The fixed handle of a hydraulic hand tool is a steel tube, Ø25 x 2, that has to be joined to the much wider pump body. This part joins them. Depths are from the body's shoulder, downward.

- Body: a Ø48 shoulder, then a male thread M45 x 1.5 to 12 mm, then a Ø40 collar to 15 mm.
- A rubber oil bladder hangs from the body. Its 1.2 mm lip lies in a Ø34 groove from 15 to 19.5 mm, with a 2.5 mm O-ring round it. This part must squeeze the two together as it goes on. Before that the ring stands at about Ø41.
- Below the lip the bladder is Ø39.4. It narrows from 22.6 mm, is Ø24 at 25.7 mm and Ø19.4 from 28 mm, and runs on into the tube.
- Load: 400 N sideways on the tube, 187 mm down.
- The pump lever leaves a radius of 38 mm free.
- It comes off for topping up the oil.
- Used in rain and dust, -10 to +50 °C. 5,000 a year.

I make this a turned cup that screws onto the body and is welded to the tube. S235 welds easily and the stress is low. The collar round the tube is Ø30 outside and Ø25.2 inside. At its upper end the moment is 400 N × 156 mm = 62 N m on a section modulus of 1,330 mm³, which gives 47 MPa.

The tube sits 8 mm deep in the collar, against a step, so it is held straight for welding. The thread ends 28 mm from the seam, away from most of the heat. Both parts are powder coated after welding, with the thread masked.

Inside, a Ø40 bore leaves 3 mm round the bladder's groove for 3.7 mm of lip and ring, so screwing the handle on also closes the seal. The bore opens to Ø42 at its mouth, wider than the ring as it stands on the lip, and tapers over 1.5 mm so that the ring is not cut. The floor is at 26.5 mm, just below the bladder's shoulder, and a cone leads from there into the tube.

The part in build123d (millimetres):

```python
"""Handle cup."""

from build123d import *

LEAD = 0.5
CUP_THREAD = 45
RELIEF_W = 3.15
CUP_D, CUP_SIDE, CUP_L, CUP_R, COLLAR, CUP_END = 52, 29, 31.5, 6, 30, 39
CUP_TAPPED, CUP_FLOOR, SOCKET, SOCKET_D = 11, 26.5, 8, 25.2
CUP_ROOM, CUP_MOUTH, CUP_LEAD = 40, 42, 1.5  # squeezes the bladder's ring onto the lip
TUBE_D = 25
TUBE_BORE = 21


def turned(outline):
    """Revolves the corners (diameter, z) or (diameter, z, fillet) about Z."""
    with BuildPart() as part:
        with BuildSketch(Plane.XZ) as section:
            Polygon(*[(d / 2, z) for d, z, *_ in outline], align=None)
            for d, z, radius in [corner for corner in outline if len(corner) == 3]:
                fillet(section.vertices().sort_by_distance((d / 2, z))[0], radius)
        revolve(axis=Axis.Z)
    return part.part


def ring(outer, inner, start, end):
    return turned([(inner, start), (outer, start), (outer, end), (inner, end)])


CUP_OUTSIDE = [(CUP_D - 2 * LEAD, 0), (CUP_D, -LEAD), (CUP_D, -CUP_SIDE, CUP_R), (COLLAR, -CUP_L), (COLLAR, LEAD - CUP_END), (COLLAR - 2 * LEAD, -CUP_END)]
CUP_RELIEF_AT = -CUP_TAPPED - RELIEF_W
CUP_INSIDE = [(CUP_MOUTH, CUP_RELIEF_AT), (CUP_ROOM, CUP_RELIEF_AT - CUP_LEAD), (CUP_ROOM, -CUP_FLOOR), (TUBE_D, -CUP_FLOOR), (TUBE_BORE, -CUP_FLOOR - 2)]
CUP_SOCKET = [(SOCKET_D, -CUP_END), (SOCKET_D, SOCKET - CUP_END), (TUBE_BORE, SOCKET - CUP_END)]

with BuildPart() as cup:
    add(turned([*CUP_OUTSIDE, *CUP_SOCKET, *CUP_INSIDE[::-1], (CUP_THREAD, CUP_RELIEF_AT), (CUP_THREAD, 0)]))
    add(ring(CUP_THREAD + LEAD, 0, CUP_RELIEF_AT, -CUP_TAPPED), mode=Mode.SUBTRACT)

result = cup.part
```
